- Separates reagent bottles, 55 mm across, that stand in a row in a sheet-metal holder on a liquid handler. Three dividers make four bays.
- Holder, inside: 319 mm long, 67 mm from front to rear, walls 31.5 high. Where walls meet floor there is a bend of 1.5 mm inside radius.
- M3 threads lie under the holder's floor, reached through holes in it: at 88.5, 168.5 and 248.5 mm from the left inner wall, two at each place, 24 mm before and behind the holder's middle.
- Each bottle needs to stand on flat floor, clear of screw heads.
- Load: only bottles nudged sideways by hand.
- Drips of water, ethanol and methanol; wiped with 70% ethanol.
- 1,200 a year, three to a machine.

A small angle is enough: one leg parts the bottles, the other is screwed down. It is laser-cut from 1.52 mm 5052 sheet with a single fold, tumbled and anodised. The inside bend radius is one thickness, which this sheet takes without cracking.

The upright leg stands 19 mm high and 9 mm to the left of its screws. That makes the four bays 78 to 79.5 mm long.

The foot is 14 mm wide. An M3 button head, 5.7 mm across, sits on it clear of the bend, with 2 mm of metal to the edge. A wider foot would take floor from the bottles. The tightest bay keeps 64 mm of flat floor for a 55 mm bottle.

The length is 62.9 mm. The holder's floor is flat for 63.9 mm between its front and rear bends, so each end stays 0.5 mm clear and the foot lies flat.

Two 3.4 mm holes, 48 mm apart, match the threads.

CAD program (CadQuery, mm):

```python
"""Divider."""

import cadquery as cq

CLEARANCE = {3: 3.4, 4: 4.5, 5: 5.5}
SHEET = 1.52
BOTTLE_D = 70
DIVIDER_H = 19
DIVIDER_FOOT = 14

# Sheet folded up from the foot
divider = (
    cq.Workplane("XZ")
    .polyline([
        (DIVIDER_FOOT, 0),
        (0, 0),
        (0, DIVIDER_H),
        (SHEET, DIVIDER_H),
        (SHEET, SHEET),
        (DIVIDER_FOOT, SHEET),
    ])
    .close()
    .extrude(BOTTLE_D / 2 - 2 * SHEET - 0.5, both=True)
)
divider = divider.edges(cq.selectors.NearestToPointSelector((0, 0, 0))).fillet(2 * SHEET)
divider = divider.edges(cq.selectors.NearestToPointSelector((SHEET, 0, SHEET))).fillet(SHEET)

# Clearance holes for the divider screws
divider = (
    divider.copyWorkplane(cq.Workplane("XY", origin=(0, 0, SHEET)))
    .pushPoints([(9, y) for y in (-24, 24)])
    .hole(CLEARANCE[3], 2 * SHEET)
)

result = divider
```
